A belt inside a robot's forearm is tightened by pushing its motor back. We want a fixed abutment from which two M5 jack screws, 50 mm long, do the pushing; 300 a year.

Let the datum be midway between two M5 threads in the forearm's wall, at y ±9, on top of the thin cover plate through which they are reached. The motor lies toward +x. The edge of its square flange is 33.7 mm away, runs from y -45 to 45, and lies between 6 and 15 mm above the cover. It needs to move about 4 mm either way. The screws should push evenly, so that the motor does not twist on its slots, and they must stay put once set.

The belt pulls the motor toward the abutment with an estimated 600 N. Fitters adjust it with a small spanner, perhaps once a year.

The abutment can be a plain length of bar, so it is sawn from 14.29 x 19.05 mm C45, 64 mm long, and then drilled and tapped. Nothing is milled.

Two threaded holes run through the 14.29 mm thickness, 23 mm to each side of the middle and 11 mm above the cover. There the screws meet the motor's flange near mid-thickness, and 46 mm between them lets a fitter keep the motor square. Almost three diameters of thread spread the 300 N on each screw and resist wear. Lock nuts fit between the block and the screws' heads.

Two 5.5 mm holes stand upright at ±9 mm for the fixing screws, well clear of the jack screws. The belt's pull acts 11 mm up and tips the block about its edge, 7.1 mm from the screws: 600 x 11 / 7.1 = 930 N, or 465 N for each M5. That is small beside what they clamp with, so the block stays flat on the cover.

CAD program (build123d, mm):

```python
"""Tension block."""

import math
from collections import namedtuple
from build123d import *

def facing(origin, way, x_dir=None):
    """A plane that looks along way; its x is the part's x, or up where it looks along x."""
    return Plane(origin, x_dir=x_dir or ((0, 0, 1) if abs(way[0]) > 0.99 else (1, 0, 0)), z_dir=way)


BACK = (1, 0, 0)
FAR = (0, 1, 0)
Thread = namedtuple("Thread", "pitch core clear head key spot")
METRIC = {
    4: Thread(0.7, 3.3, 4.5, 7, 3, 8),
    5: Thread(0.8, 4.2, 5.5, 8.5, 4, 10),
    6: Thread(1, 5, 6.6, 10, 5, 12),
    8: Thread(1.25, 6.8, 9, 13, 6, 15),
    10: Thread(1.5, 8.5, 11, 16, 8, 18),
    12: Thread(1.75, 10.2, 13.5, 18, 10, 20),
    16: Thread(2, 14, 17.5, 24, 14, 26),
}


class Screws(namedtuple("Screws", "size length grip spots")):
    """A set of like screws: grip is what lies under their heads, spots are their places on the joint face."""

    @property
    def tapped(self):
        return math.ceil(self.length - self.grip + 1.5 * METRIC[self.size].pitch)

    @property
    def drilled(self):
        return math.ceil(self.tapped + 2 * METRIC[self.size].pitch)


WALL_COVER_THICK = 1.9
TENSION_BLOCK = (14.29, 64, 19.05)
JACK_HIGH = 11
TENSION_SCREWS = Screws(5, 30, WALL_COVER_THICK + TENSION_BLOCK[2], [(0, -9), (0, 9)])
JACK_SCREWS = Screws(5, 50, 50, [(-23, 0), (23, 0)])


def outline(corners):
    """A face through corners (x, y) or (x, y, radius)."""
    points = [Vector(c[0], c[1]) for c in corners]
    bends = []
    for k, (point, corner) in enumerate(zip(points, corners)):
        if len(corner) < 3 or not corner[2]:
            bends.append((point, None, point))
            continue
        a, b = (points[k - 1] - point).normalized(), (points[(k + 1) % len(points)] - point).normalized()
        half, r = math.acos(a.dot(b)) / 2, corner[2]
        bends.append((point + a * (r / math.tan(half)), point + (a + b).normalized() * (r / math.sin(half) - r), point + b * (r / math.tan(half))))
    return closed(bends)


def closed(bends):
    """A face from arcs (start, middle, end) and the straights between them."""
    curves = []
    for (start, middle, end), following in zip(bends, bends[1:] + bends[:1]):
        if middle is not None:
            curves.append(Edge.make_three_point_arc(start, middle, end))
        if (Vector(end) - Vector(following[0])).length > 1e-6:
            curves.append(Edge.make_line(end, following[0]))
    return Face(Wire(curves))


def oblong(x0, x1, y0, y1, radius=0):
    return outline([(x0, y0, radius), (x1, y0, radius), (x1, y1, radius), (x0, y1, radius)])


def panel(width, height, radius=0, centre=(0, 0)):
    return oblong(centre[0] - width / 2, centre[0] + width / 2, centre[1] - height / 2, centre[1] + height / 2, radius)


def pad(face, plane, z0, z1, mode=Mode.ADD, edge=(0, 0)):
    """Extrudes a face from z0 to z1 of a plane; edge rounds the rim at each end."""
    with BuildPart() as feature:
        extrude(plane.offset(z0) * face, amount=z1 - z0, dir=plane.z_dir)
        for z, radius in zip((z0, z1), edge):
            if radius:
                fillet([e for e in feature.edges() if all(abs(plane.to_local_coords(e @ t).Z - z) < 1e-4 for t in (0, 0.5, 1))], radius)
    add(feature.part, mode=mode)


def turned(corners):
    """The solid that a half section (radius, z[, corner radius]) sweeps about z."""
    with BuildPart() as feature:
        revolve(Plane.XZ * outline(corners), Axis.Z)
    return feature.part


def turn(corners, plane=Plane.XY, mode=Mode.ADD, spots=((0, 0),)):
    tool = turned(corners)
    with Locations([plane.location * Pos(x, y) for x, y in spots]):
        add(tool, mode=mode)


def bore(corners, plane=Plane.XY, spots=((0, 0),)):
    turn(corners, plane, Mode.SUBTRACT, spots)


def ring(inner, outer, z0, z1):
    """The half section of a ring, from its diameters."""
    return [(inner / 2, z0), (outer / 2, z0), (outer / 2, z1), (inner / 2, z1)]


def clear(plane, screws, sink=0, spot=0):
    """Clearance holes above a plane; sink is the depth of a spot face or counterbore over the heads' seat."""
    hole, seat_r = METRIC[screws.size].clear / 2, (spot or METRIC[screws.size].spot) / 2
    top = [(seat_r, screws.grip), (seat_r, screws.grip + sink), (0, screws.grip + sink)] if sink else [(0, screws.grip)]
    bore([(0, 0), (hole, 0), (hole, screws.grip), *top], plane, screws.spots)


JACK_FACE = facing((TENSION_BLOCK[0] / 2, 0, JACK_HIGH), BACK, FAR)

with BuildPart() as block:
    pad(panel(*TENSION_BLOCK[:2]), Plane.XY, 0, TENSION_BLOCK[2])
    clear(Plane.XY, TENSION_SCREWS)
    bore(ring(0, JACK_SCREWS.size, -TENSION_BLOCK[0], 0), JACK_FACE, JACK_SCREWS.spots)

result = block.part
```
